We need the chest of a hand-posed toy robot, 150 a year, with no money for tooling. Take the chest's centre as datum, in the mid-plane of a 12 mm thick block.

- **Arms:** a sprung jaw grips a 17 mm ball 36 mm to each side. It swings at least 40° either way, and its fingers reach 2.6 mm inboard of the ball's centre.
- **Head:** it turns all round on the same ball 36 mm above, with 6 mm of room over the ball's centre.
- **Back:** a beam lies against the rear face. Its studs, 4.05 mm across and 1.8 mm high, stand at 0, 12, 24 and 36 mm below the datum.
- **Below:** the pelvis begins 42.2 mm down.
- **Front:** takes blocks with 4 mm holes on a 12 mm pitch.

Each arm loads its ball with 0.018 N m, and the back joint may have to lift 1.4 N. Children will rebuild that joint often without tools, and it mustn't loosen. It may sit in a car at 50 °C.

Three balls are needed at 36 mm, and the back beam's last stud also falls at 36 mm. Four equal arms cover all of these, and the piece fits any way up. Tips cut 5.8 mm from the ball centres clear the head's ceiling by 0.2 mm and the pelvis by 0.4 mm.

I print it in PETG, which needs no tooling and stands 50 °C better than PLA. The rear face lies on the bed. Flats 6 mm from the centres let the balls rise at 45° without support.

The shanks are 8 mm wide and notched beside each ball, to let the jaws swing.

Plain press holes would wear, so each arm has a rear channel, 22 × 4.8 × 9 mm. Its 1.6 mm walls spring a pad against each side of two studs. At an estimated 13 N a pad, the hold is 4 × 13 × 0.3 = 16 N, against 1.4 N. The rear holes in hub and balls are hexagons 4.3 mm across flats, which only locate. Thirteen front studs take further blocks.

The part in CadQuery (millimetres):

```python
"""Chest cross."""

import math

import cadquery as cq

PITCH = 12  # studs, holes and ball centres
THICK = 12  # every block, front to back
HALF = THICK / 2
LINK = 3 * PITCH  # each arm, from the chest's centre to its ball's centre
EDGE = 0.4  # chamfer on the edges of the front and rear faces
HOLE_D = 4
HOLE_DEPTH = 2.4
PRESS = 0.05  # a stud over a plain hole, on the diameter; the figure stands on the sprung holes alone
STUD_D = HOLE_D + PRESS
STUD_H = 1.8
LEAD_IN = 0.3  # on studs and in holes
CHANNEL_L, CHANNEL_WALL, CHANNEL_DEPTH = 22, 1.6, 9  # behind the two studs of each arm; its walls are the springs
PAD_W = 2.4  # on each wall, at each stud
GRIP = 0.2  # a stud springs its two pads apart by this much: 13 N a wall, at 16 MPa
PILOT_AF = 4.3  # the holes in ball and hub only locate, so that a row of studs goes home under a thumb
BALL_R = 8.5
TIP = 5.8  # ball centre to its tip flat
TIP_EDGE = 0.6  # where the tip flat meets the front and rear flats
SHANK_W = 8
NOTCH = 1.5  # depth of the V between ball and shank, which lets a jaw swing further
CORNER_NOTCH = 1.6
CROSS_ARMS = 4


def polar(radius, count):
    """Places round the origin, each turned to face outwards, the first on +x."""
    return [
        cq.Location((0, 0, 0), (0, 0, 1), 360 * i / count) * cq.Location((radius, 0, 0))
        for i in range(count)
    ]


def stud(height):
    """A stud standing on z = 0."""
    return cq.Workplane("XY").circle(STUD_D / 2).extrude(height).faces(">Z").edges().chamfer(LEAD_IN)


def stud_hole(d=HOLE_D, lead_in=LEAD_IN):
    """The room of a stud's hole under z = 0, with its lead-in running out past the face."""
    r = d / 2
    return (
        cq.Workplane("XZ")
        .polyline([(0, -HOLE_DEPTH), (r, -HOLE_DEPTH), (r, -lead_in), (r + 2 * lead_in, lead_in), (0, lead_in)])
        .close()
        .revolve(360, (0, 0), (0, 1))
    )


def pilot_hole():
    """A hole that only locates its stud. Six flats can't bind all round, as a bore does that prints small."""
    mouth = PILOT_AF / 2 + 3 * LEAD_IN
    lead_in = (
        cq.Workplane("XZ")
        .polyline([(0, LEAD_IN - mouth), (mouth, LEAD_IN), (0, LEAD_IN)])
        .close()
        .revolve(360, (0, 0), (0, 1))
    )
    return cq.Workplane("XY").polygon(6, PILOT_AF / math.cos(math.pi / 6)).extrude(-HOLE_DEPTH).union(lead_in)


def split_hole(grip):
    """Two halves of a stud's hole, on springy walls, that stand closer across y than the stud lets them."""
    hole = stud_hole(STUD_D, LEAD_IN + grip / 2)
    return hole.translate((0, grip / 2, 0)).intersect(hole.translate((0, -grip / 2, 0)))


def channel():
    """The room under z = 0 for two studs in an arm. Its walls spring as a toy brick's do, and press a pad on each side of each stud."""
    width = SHANK_W - 2 * CHANNEL_WALL
    pads = cq.Workplane("XY").rarray(PITCH, width, 2, 2).rect(PAD_W, width / 2).extrude(-HOLE_DEPTH)
    hole = split_hole(GRIP)
    return (
        cq.Workplane("XY")
        .slot2D(CHANNEL_L, width)
        .extrude(-CHANNEL_DEPTH)
        .cut(pads)
        .union(hole.translate((-PITCH / 2, 0, 0)))
        .union(hole.translate((PITCH / 2, 0, 0)))
    )


def with_studs(block, places):
    """A stud on the front at each place."""
    front_stud = stud(STUD_H).translate((0, 0, HALF)).val()
    for place in places:
        block = block.union(cq.Workplane(obj=front_stud.moved(place)))
    return block


def with_rear(block, room, places):
    """That hole or channel in the rear face at each place."""
    rear_room = room.rotate((0, 0, 0), (1, 0, 0), 180).translate((0, 0, -HALF)).val()
    for place in places:
        block = block.cut(cq.Workplane(obj=rear_room.moved(place)))
    return block


def with_ball(shank, at):
    """A ball at x = at on the end of a shank: flats at front, rear and tip, a tip hole and the neck's notches."""
    flats = (
        cq.Workplane("XY")
        .box(2 * BALL_R, 2 * PITCH, THICK)
        .edges("|Y and >X")
        .chamfer(TIP_EDGE)
        .translate((TIP - BALL_R, 0, 0))
    )
    tip_hole = stud_hole().rotate((0, 0, 0), (0, 1, 0), 90).translate((TIP, 0, 0))
    ball = cq.Workplane("XY").sphere(BALL_R).intersect(flats).cut(tip_hole)
    notches = (
        cq.Workplane("XZ")
        .pushPoints([(at - PITCH / 2, HALF), (at - PITCH / 2, -HALF)])
        .polygon(4, 2 * NOTCH)
        .extrude(PITCH, both=True)
    )
    return shank.union(ball.translate((at, 0, 0))).cut(notches)


def star(arms, reach):
    """Equal ball-ended arms round the origin, the first along +x."""
    # the notch runs on round the shank's corners, for the swing
    corner_notches = (
        cq.Workplane("XY")
        .pushPoints([(reach - PITCH / 2, SHANK_W / 2), (reach - PITCH / 2, -SHANK_W / 2)])
        .polygon(4, 2 * CORNER_NOTCH)
        .extrude(THICK, both=True)
    )
    shank = (
        cq.Workplane("XY")
        .box(reach - PITCH / 2, SHANK_W, THICK, centered=(False, True, True))
        .edges("|X")
        .chamfer(EDGE)
        .cut(corner_notches)
    )
    arm = with_ball(shank, reach)
    part = arm
    for i in range(1, arms):
        part = part.union(arm.rotate((0, 0, 0), (0, 0, 1), 360 * i / arms))
    return part


arms = CROSS_ARMS

hub, balls = cq.Location((0, 0, 0)), polar(LINK, arms)
block = with_studs(star(arms, LINK), [hub, *polar(PITCH, arms), *polar(2 * PITCH, arms), *balls])
block = with_rear(block, pilot_hole(), [hub, *balls])

result = with_rear(block, channel(), polar(LINK / 2, arms))
```
